This deck ties together the four arms of a small racing quadcopter.

- Datum: deck centre, x to the right, y to the tail.
- Four arms lie on its top face, each 15° off the x axis with a root 17.4 mm wide. Their M2 screws pass at (±13.7, ±50.3) and (±16.3, ±40.6).
- Round posts, 4 mm thick, tie this deck to one 14 mm below at the second set and, standing on the arms, to one 25 mm above them at the first.
- Battery leads, an 8 mm bundle, pass at the centre. Other leads, 6 mm, pass between the root ends near y = ±43.
- A 15 mm strap, 0.8 mm thick, ties loose gear near y = -12.
- Landing: 7 N up on each arm, 31.5 mm outboard of its screws. Crash: 50 N on one, at 43 mm.
- Edges must not cut leads or short a circuit board.
- 3,000 a year, from a circuit-board maker who buys no new machines. Every gram counts.

The maker's own board stock, glass-epoxy FR4, insulates and needs only drilling and routing. Tumbling then breaks the edges for straps and leads.

The plate is 1.2 mm thick and 109 mm long. It is 44 mm wide at the roots, so that it supports each arm more than 4 mm beyond its screws, and narrows to 32 mm or less between them, where no arm sits.

A landing brings 7 x 31.5 = 221 N mm to each root. The nose is the weaker end: on the centre line about 13 mm of sheet is left between its notch, lead hole and first slots. That gives 221 / (13 x 1.2² / 6) = 71 MPa, against some 400 for the laminate.

The centre hole is 9 mm and the lead holes 7 mm. Two slots of 18 x 3 mm take the strap, and 3 mm holes in the tail take cable ties. V-shaped slots save weight.

A crash brings 50 x 43 = 2,150 N mm, which this plate couldn't carry alone. The posts and the other decks must take most of it, and that is still to be tested.

CAD program (CadQuery, mm):

```python
"""Middle plate."""

from math import cos, radians, sin, sqrt
import cadquery as cq

PLATE_T = 1.2
M2_CLEAR = 2.2
WHEELBASE, SWEEP = 160, 15
ROOT_AT = 43
ROOT_PITCH = 10
MOTOR_XY = WHEELBASE / 2 / sqrt(2)
CORNERS = [(-1, -1), (1, -1), (1, 1), (-1, 1)]  # front left, front right, rear right, rear left


def on_arms(along, across=0):
    """The same place on all four arms: so far inboard of the motor axis, and so far aside toward nose or tail."""
    a = radians(SWEEP)
    x, y = MOTOR_XY - along * cos(a) - across * sin(a), MOTOR_XY - along * sin(a) + across * cos(a)
    return [(sx * x, sy * y) for sx, sy in CORNERS]


def both_sides(*places):
    return [(side * x, y) for x, y in places for side in (-1, 1)]


UPPER_POSTS, LOWER_POSTS = on_arms(ROOT_AT, ROOT_PITCH / 2), on_arms(ROOT_AT, -ROOT_PITCH / 2)
SLOT_W = 3
CHEVRON_REACH, CHEVRON_W, CHEVRON_PITCH, CHEVRON_BLEND = 5, 2.8, 10, 1.2
MIDDLE_OUTLINE = [(17, -54.7, 3), (22.3, -36.5, 2), (16, -25, 3), (16, 1.5, 5), (14.6, 6.5, 3), (14.6, 25.5, 3),
                  (22, 37, 2), (17, 54.7, 3)]
NOTCH_D, NOTCH_Y, NOTCH_BLEND = 13, 56.5, 2
LEAD_HOLE_D, LEAD_HOLE_Y = 7, 43.3
CENTRE_HOLE_D = 9  # for the battery leads
MIDDLE_CHEVRON_Y, MIDDLE_CHEVRONS = -34.5, 3
MIDDLE_TAIL_CHEVRON_Y, MIDDLE_TAIL_CHEVRONS = 12, 2
MIDDLE_SLOT, MIDDLE_SLOT_L = (10.7, -11.5), 18
TIE_HOLE_D, TIE_HOLES = 3, both_sides((8.7, 31.5), (6.7, 40.5))


def outline(half):
    """A plate that is symmetric about the y axis, from the rounded corners of its right half."""
    corners = [*half, *[(-x, y, r) for x, y, r in reversed(half)]]
    body = cq.Workplane("XY").polyline([(x, y) for x, y, _ in corners]).close().extrude(PLATE_T)
    for x, y, r in corners:
        body = body.edges("|Z").edges(cq.selectors.NearestToPointSelector((x, y, PLATE_T / 2))).fillet(r)
    return body


def chevrons(first_y, count):
    """A row of V-shaped slots that point to the nose."""
    r, d = CHEVRON_W / 2, CHEVRON_W / 2 / sqrt(2)
    near, far = CHEVRON_REACH - d, CHEVRON_REACH + d
    chevron = (
        cq.Workplane("XY")
        .moveTo(0, 2 * d)
        .lineTo(near, far)
        .threePointArc((far, far), (far, near))
        .lineTo(d, -d)
        .threePointArc((0, -r), (-d, -d))
        .lineTo(-far, near)
        .threePointArc((-far, far), (-near, far))
        .close()
        .extrude(PLATE_T)
        .edges("|Z")
        .edges(cq.selectors.NearestToPointSelector((0, 2 * d, PLATE_T / 2)))
        .fillet(CHEVRON_BLEND)
    )
    return [chevron.translate((0, first_y + k * CHEVRON_PITCH, 0)) for k in range(count)]


plate = (
    outline(MIDDLE_OUTLINE)
    .faces(">Z")
    .workplane(origin=(0, 0, PLATE_T))
    .pushPoints([(0, -NOTCH_Y), (0, NOTCH_Y)])
    .hole(NOTCH_D)
    .edges("|Z")
    .filter(lambda e: abs(e.Center().x) < NOTCH_D / 2)
    .fillet(NOTCH_BLEND)
)

for chevron in [*chevrons(MIDDLE_CHEVRON_Y, MIDDLE_CHEVRONS), *chevrons(MIDDLE_TAIL_CHEVRON_Y, MIDDLE_TAIL_CHEVRONS)]:
    plate = plate.cut(chevron)

result = (
    plate.faces(">Z")
    .workplane(origin=(0, 0, PLATE_T))
    .pushPoints(both_sides(MIDDLE_SLOT))
    .slot2D(MIDDLE_SLOT_L, SLOT_W, 90)
    .cutThruAll()
    .pushPoints([(0, 0)])
    .hole(CENTRE_HOLE_D)
    .pushPoints([(0, -LEAD_HOLE_Y), (0, LEAD_HOLE_Y)])
    .hole(LEAD_HOLE_D)
    .pushPoints(TIE_HOLES)
    .hole(TIE_HOLE_D)
    .pushPoints([*UPPER_POSTS, *LOWER_POSTS])
    .hole(M2_CLEAR)
)
```
